- Centre section of a micro servo's case; it holds the motor, lower output bearing and gear pins. 50,000 a year.
- Datum: mid-length x, height z from the servo's underside; all axes at y = 0.
- Covers meet it at z 3.7 and 20.2; four 1.2 mm screws pass at x ±10.45, y ±4.2. Frame opening: 24.2 × 11.7 mm.
- Motor: x -5.19, 10 mm with 8 mm flats, front at z 16.7, 4 mm boss; pinion 2.56 mm, up to z 18.9. About 1 W of heat must reach the side walls.
- Bearing 6 × 1.8 mm: x 6.3, underside z 16.1, 30 N.
- Pins: 1.2 mm at x 0.13, from z 17.1; 1.0 mm at x -5.39, from z 19.5. Their gears rest at z 18.2 and 20.6; lower wheel 8.82 mm.
- Output lug: 1.4 mm thick, 4.5 mm radius, underside z 21.0; stop it at ±95° against 77 N.
- Potentiometer 7.5 mm square, x 6.3, top z 15.3; circuit board z 4.9 to 5.7, keyed by a notch 1.1 mm wide and 0.8 mm deep at x 4.8 in its +y edge.
- Lead grommet: neck 4.6 × 2.6 mm, +x end, z 4.4.

Gear spacing depends on the bearing seat and pin sockets, so they belong in one piece with no parting between them. An injection moulding in PA6-GF30, cored from both ends, does this with a 0.9 mm deck near the top.

The second pin stands almost over the motor pinion. A hood therefore closes over the pinion at z 19.1, and the pin's socket starts 0.4 mm above that roof. The side toward the lower wheel is open, so the wheel can drop into mesh with 0.12 mm round its tips.

The bearing enters from above and presses into a 5.98 mm seat against a shoulder. Ribs stand 0.1 to 0.2 mm off the motor's flats; silicone between them takes heat to the 0.95 mm walls. Other ribs key the potentiometer and end as the board's seat.

Two blocks rise beside the output shaft and meet the lug on 2.5 mm², so 77 N gives 31 MPa. The long screw holes taper from 1.5 mm at both mouths to 1.35 mm in the middle, so that two short cores can form them.

The model, in CadQuery:

```python
"""Middle case."""

import math
import cadquery as cq

LENGTH = 23.8
WIDTH = 11.3
CORNER_R = 0.8
LOWER_SEAM, UPPER_SEAM = 3.7, 20.2
DRAFT = 0.5
NOTCH_DRAFT = 3
WALL = 0.9  # deck, partition and ring round the motor's boss
COVER_WALL = 0.82
CASE_WALL = 0.95
LIP, LIP_HEIGHT, LIP_PLAY = 0.6, 0.6, 0.04  # lips that locate the covers
RIB, ROOT_R = 0.9, 0.3
LEAD_IN, LEAD_ANGLE = 0.3, 30  # of seats and lips
OUTPUT_X = LENGTH / 2 - 5.6
SCREW_X, SCREW_Y = 10.45, 4.2
CLEAR_D = 1.35
CLEAR_MOUTH_D = 1.5
COVER_POST_R, CASE_POST_R = 1.15, 1.5
# meshes: module, teeth of the pinion, teeth of the wheel
FIRST_MESH = (0.2, 10, 43)
THIRD_MESH = (0.25, 10, 34)
LAST_MESH = (0.3, 11, 30)
FIRST_WHEEL_TIP = 8.82
CENTRE_SPARE = 0.02  # on each centre distance; with their float on the pins, all meshes then run freely from 0.045 short to 0.065 long
CENTRE_X = OUTPUT_X - LAST_MESH[0] * sum(LAST_MESH[1:]) / 2 - CENTRE_SPARE
REAR_X = CENTRE_X - THIRD_MESH[0] * sum(THIRD_MESH[1:]) / 2 - CENTRE_SPARE
MOTOR_X = CENTRE_X - FIRST_MESH[0] * sum(FIRST_MESH[1:]) / 2 - CENTRE_SPARE
CENTRE_PIN_D = 1.2
CENTRE_PIN_Z = 17.1
REAR_PIN_D = 1.0
REAR_PIN_Z = 19.5
PIN_GRIP = 0.01
PIN_BOSS_D, THRUST_PAD_D = 2.8, 2.2
FIRST_Z = 18.2
SECOND_Z = 20.6
DECK_Z = 17.0
DECK_TOP = DECK_Z + WALL
HOOD_D, HOOD_ROOM_D, HOOD_ROOF_Z = 5.7, 3.7, 19.1
WHEEL_ROOM_R = FIRST_WHEEL_TIP / 2 + 0.12
LIP_GAP = 2.1  # the side lips end so far beyond the gear pins, clear of the wheels
STOP_ANGLE = 95
LUG_THICK = 1.4
LUG_Z = 21.0
BLOCK_FROM, BLOCK_TO, BLOCK_TOP = 2.5, 4.7, 22.9
LOWER_BEARING, LOWER_BEARING_Z = (2.5, 6, 1.8), 16.1
RING = 0.4
SEAT_GRIP = 0.02
MOTOR_D = 10
MOTOR_FLATS = 8
MOTOR_FACE_Z = 16.7
MOTOR_BOSS_D = 4.0
MOTOR_BOSS_HEIGHT = 0.6
POT_Z = 15.3
POT_SIZE = 7.5
POT_HEIGHT = 2.5
BOSS_PLAY, POCKET_PLAY = 0.02, 0.1  # the boss locates the motor; adhesive fills the play at the ribs
PARTITION_Z, MOTOR_RIB_PITCH, POT_RIB_PITCH = 8.0, 4.0, 3.0
BOARD_Z = 4.9
BOARD_THICK = 0.8
KEY_X = OUTPUT_X - POT_RIB_PITCH / 2
LEAD_Z = 4.4
GROMMET_NECK = (4.6, 2.6)
NECK_SQUEEZE = 0.4
SCREWS = [(sx * SCREW_X, sy * SCREW_Y) for sx in (1, -1) for sy in (1, -1)]
BOARD_TOP = BOARD_Z + BOARD_THICK


def slope(degrees):
    return math.tan(math.radians(degrees))


def level(z):
    return cq.Workplane("XY", origin=(0, 0, z))


def cone(r1, r2, height, x, y, z):
    """A cone that stands on (x, y, z)."""
    return cq.Workplane(obj=cq.Solid.makeCone(r1, r2, height, cq.Vector(x, y, z), cq.Vector(0, 0, 1)))


def outline(z, wall, post_r, root_r):
    """Plan of a room at height z: a rectangle that passes round the four screw posts, with rounded roots."""
    x, y = LENGTH / 2 - wall, WIDTH / 2 - wall
    reach = post_r + root_r
    # centres of the two root fillets beside a post
    x1, y1 = x - root_r, SCREW_Y - math.sqrt(reach**2 - (x - root_r - SCREW_X) ** 2)
    x2, y2 = SCREW_X - math.sqrt(reach**2 - (y - root_r - SCREW_Y) ** 2), y - root_r
    k = post_r / reach
    corner = [
        (x, y1),
        (SCREW_X + k * (x1 - SCREW_X), SCREW_Y + k * (y1 - SCREW_Y)),
        (SCREW_X + k * (x2 - SCREW_X), SCREW_Y + k * (y2 - SCREW_Y)),
        (x2, y),
    ]
    wire = level(z).moveTo(*corner[-1])
    for sx, sy in ((-1, 1), (-1, -1), (1, -1), (1, 1)):
        points = [(sx * px, sy * py) for px, py in corner[:: sx * sy]]
        wire = wire.lineTo(*points[0])
        for point in points[1:]:
            wire = wire.tangentArcPoint(point, relative=False)
    return wire.close().val()


def room(start, end, wall, post_r, taper=DRAFT):
    """The inside of a case part, narrowing from height start to end: within the wall, clear of the four screw posts."""
    inset = abs(end - start) * slope(taper)
    sections = [
        outline(start, wall, post_r, ROOT_R),
        outline(end, wall + inset, post_r + inset, ROOT_R - inset),
    ]
    return cq.Workplane(obj=cq.Solid.makeLoft(sections, True))


def lip(seam, wall, post_r):
    """Fills the mouth of the case part above the seam, with play and a lead-in."""
    wall, post_r = wall + LIP_PLAY, post_r + LIP_PLAY
    plug = room(seam, seam + LIP_HEIGHT, wall, post_r, NOTCH_DRAFT)
    return plug.faces(">Z").edges().chamfer(LEAD_IN * slope(LEAD_ANGLE))


def seat(d, depth):
    """A bore along +z from its mouth at z = 0, with a lead-in."""
    return (
        cq.Workplane("XZ")
        .polyline([
            (0, 0),
            (d / 2 + LEAD_IN * slope(LEAD_ANGLE), 0),
            (d / 2, LEAD_IN),
            (d / 2, depth),
            (0, depth),
        ])
        .close()
        .revolve(360, (0, 0, 0), (0, 1, 0))
    )


def lead_notch():
    """The grommet's notch in the end wall, from the lower seam up."""
    depth = (GROMMET_NECK[1] - NECK_SQUEEZE) / 2 + LEAD_Z - LOWER_SEAM
    height = depth + 2 * LIP_HEIGHT
    bottom = LOWER_SEAM - LIP_HEIGHT * 2
    half_width = (GROMMET_NECK[0] + 0.2) / 2
    half_top = half_width - height * slope(NOTCH_DRAFT)
    return (
        cq.Workplane("YZ", origin=(LENGTH / 2 + 0.5, 0, 0))
        .polyline([
            (-half_width, bottom),
            (half_width, bottom),
            (half_top, bottom + height),
            (-half_top, bottom + height),
        ])
        .close()
        .extrude(-2)
        .edges("|X and >Z")
        .fillet(0.5)
    )


def motor_bore():
    """Seat for the motor's boss, and above it the room for the pinion, up to the roof of the hood."""
    seat_d, depth = MOTOR_BOSS_D + BOSS_PLAY, MOTOR_BOSS_HEIGHT + 0.1
    pinion_room = cone(seat_d / 2, HOOD_ROOM_D / 2, HOOD_ROOF_Z - MOTOR_FACE_Z - depth, MOTOR_X, 0, MOTOR_FACE_Z + depth)
    return seat(seat_d, depth).translate((MOTOR_X, 0, MOTOR_FACE_Z)).union(pinion_room)


def stop_blocks():
    """Each ends at the lug's face when that stands at STOP_ANGLE, and the lower bearing passes between them."""
    spread = (LUG_Z - DECK_TOP) * slope(DRAFT)  # the sizes hold at the underside of the lug
    start = CENTRE_X + LIP_GAP
    angle = math.radians(STOP_ANGLE)
    plan = (
        cq.Sketch()
        .push([((start + OUTPUT_X) / 2, (BLOCK_FROM + BLOCK_TO) / 2)])
        .rect(OUTPUT_X - start + 2 * spread, BLOCK_TO - BLOCK_FROM + 2 * spread)
        .reset()
        .push([(OUTPUT_X + WIDTH / 2 * math.cos(angle), WIDTH / 2 * math.sin(angle))])
        .rect(WIDTH, LUG_THICK - 2 * spread, angle=STOP_ANGLE, mode="s")
        .reset()
        .push([(OUTPUT_X, 0)])
        .circle(LOWER_BEARING[1] / 2 + LEAD_IN * 0.75 - spread, mode="s")
        .reset()
    )
    block = level(DECK_TOP).placeSketch(plan).extrude(BLOCK_TOP - DECK_TOP, taper=DRAFT)
    return block.union(block.mirror("XZ"))


def rib(length, width, foot):
    """A rib that hangs from the deck down to height foot, narrowing with the draft."""
    inset = 2 * (DECK_Z - foot) * slope(DRAFT)
    return (
        level(DECK_Z)
        .rect(length, width)
        .workplane(offset=foot - DECK_Z)
        .rect(length - inset, width - inset)
        .loft(ruled=True)
    )


# shell, widest at the lower seam
case = (
    level(LOWER_SEAM)
    .placeSketch(cq.Sketch().rect(LENGTH, WIDTH).vertices().fillet(CORNER_R))
    .extrude(UPPER_SEAM - LOWER_SEAM, taper=DRAFT)
    .faces(">Z")
    .edges()
    .chamfer(0.1)
)

# lips for the top cover, gear tray above the deck and motor room below it
case = case.union(lip(UPPER_SEAM, COVER_WALL, COVER_POST_R))
case = case.cut(room(UPPER_SEAM + LIP_HEIGHT, DECK_TOP, COVER_WALL + LIP, COVER_POST_R + LIP))
case = case.cut(
    level(UPPER_SEAM)
    .center((CENTRE_X + REAR_X) / 2, 0)
    .rect(CENTRE_X - REAR_X + 2 * LIP_GAP, WIDTH)
    .extrude(LIP_HEIGHT)
)
case = case.cut(room(LOWER_SEAM, DECK_Z, CASE_WALL, CASE_POST_R))

# hood over the motor pinion, tied to the end wall, with the pad under the second gear
in_wall = WIDTH / 2 - CASE_WALL / 2 - 0.1
end_wall = LENGTH / 2 - CASE_WALL / 2 - 0.1
case = case.union(level(DECK_TOP).center(MOTOR_X, 0).circle(HOOD_D / 2).extrude(UPPER_SEAM - DECK_TOP))
case = case.union(
    level(DECK_TOP)
    .center((MOTOR_X - end_wall) / 2, 0)
    .rect(end_wall + MOTOR_X, RIB)
    .extrude(UPPER_SEAM - DECK_TOP)
)
case = case.union(level(UPPER_SEAM).center(REAR_X, 0).circle(PIN_BOSS_D / 2).extrude(SECOND_Z - UPPER_SEAM))

# stop blocks, the room for the wheels on the centre pin, and the pad under the first gear
case = case.union(stop_blocks())
case = case.cut(
    cone(WHEEL_ROOM_R, WHEEL_ROOM_R + (BLOCK_TOP - DECK_TOP) * slope(DRAFT), BLOCK_TOP - DECK_TOP, CENTRE_X, 0, DECK_TOP)
)
case = case.union(level(DECK_TOP).center(CENTRE_X, 0).circle(THRUST_PAD_D / 2).extrude(FIRST_Z - DECK_TOP))

# under the deck: motor seat, boss of the centre pin, and boss of the lower bearing, on which the potentiometer seats
case = case.union(level(DECK_Z).center(MOTOR_X, 0).circle(MOTOR_BOSS_D / 2 + WALL).extrude(MOTOR_FACE_Z - DECK_Z))
case = case.union(
    level(DECK_Z)
    .center((MOTOR_X + CENTRE_X) / 2, 0)
    .slot2D(CENTRE_X - MOTOR_X + PIN_BOSS_D, PIN_BOSS_D)
    .extrude(MOTOR_FACE_Z - DECK_Z)
)
flat, side = MOTOR_FLATS / 2 + POCKET_PLAY, POT_SIZE / 2 + POCKET_PLAY
partition_x = MOTOR_X + MOTOR_D / 2 + POCKET_PLAY + WALL / 2
under_output = level(DECK_Z).center(OUTPUT_X, 0)
case = case.union(under_output.circle(LOWER_BEARING[1] / 2 + RIB - 0.1).extrude(POT_Z - DECK_Z))
under_output = level(DECK_Z).center(OUTPUT_X, 0)
case = case.union(under_output.rect(2 * (end_wall - OUTPUT_X), RIB).extrude(POT_Z - DECK_Z))
under_output = level(DECK_Z).center(OUTPUT_X, 0)
case = case.union(under_output.rarray(POT_RIB_PITCH, 1, 2, 1).rect(RIB, 2 * in_wall).extrude(POT_Z - DECK_Z))

# partition, and ribs that key motor and potentiometer; those in the side walls end as the board's seat
case = case.union(rib(WALL, 2 * in_wall, PARTITION_Z).translate((partition_x, 0, 0)))
motor_rib = rib(RIB, in_wall - flat, BOARD_TOP)
for x in (MOTOR_X - MOTOR_RIB_PITCH / 2, MOTOR_X + MOTOR_RIB_PITCH / 2):
    for sy in (1, -1):
        case = case.union(motor_rib.translate((x, sy * (in_wall + flat) / 2, 0)))
end_rib = end_wall + MOTOR_X - MOTOR_D / 2 - POCKET_PLAY
case = case.union(rib(end_rib, RIB, BOARD_TOP).translate((-end_wall + end_rib / 2, 0, 0)))
pot_rib = rib(RIB, in_wall - side, BOARD_TOP)
for x in (partition_x, OUTPUT_X - POT_RIB_PITCH / 2, OUTPUT_X + POT_RIB_PITCH / 2):
    for sy in (1, -1):
        case = case.union(pot_rib.translate((x, sy * (in_wall + side) / 2, 0)))
case = case.union(rib(RIB, in_wall - side, BOARD_Z - LEAD_IN).translate((KEY_X, (in_wall + side) / 2, 0)))
pot_depth = POT_Z - POT_HEIGHT / 2 - DECK_Z
pot_pocket = level(DECK_Z).center(OUTPUT_X, 0).rect(2 * side, 2 * side).extrude(pot_depth)
case = case.union(
    level(DECK_Z)
    .center((partition_x + end_wall) / 2, 0)
    .rect(end_wall - partition_x, RIB)
    .extrude(pot_depth)
    .cut(pot_pocket)
)

# bores for the motor's boss and pinion, the lower bearing and the gear pins
case = case.cut(motor_bore())
case = case.cut(
    seat(LOWER_BEARING[1] - SEAT_GRIP, DECK_TOP - LOWER_BEARING_Z)
    .rotate((0, 0, 0), (1, 0, 0), 180)
    .translate((OUTPUT_X, 0, DECK_TOP))
)
case = case.cut(level(DECK_TOP).center(OUTPUT_X, 0).circle(LOWER_BEARING[1] / 2 - RING).extrude(POT_Z - DECK_TOP))
for x, pin_d, floor, mouth in ((CENTRE_X, CENTRE_PIN_D, CENTRE_PIN_Z, FIRST_Z), (REAR_X, REAR_PIN_D, REAR_PIN_Z, SECOND_Z)):
    socket_r = (pin_d - PIN_GRIP) / 2
    case = case.cut(level(mouth).center(x, 0).circle(socket_r).extrude(floor - mouth))
    case = case.cut(cone(socket_r, socket_r + 0.1, 0.1, x, 0, mouth - 0.1))

# screw holes, cored from both ends
half = (UPPER_SEAM - LOWER_SEAM) / 2
for x, y in SCREWS:
    case = case.cut(cone(CLEAR_D / 2, CLEAR_MOUTH_D / 2, half, x, y, LOWER_SEAM + half))
    case = case.cut(cone(CLEAR_MOUTH_D / 2, CLEAR_D / 2, half, x, y, LOWER_SEAM))
case = case.cut(lead_notch())

result = case
```
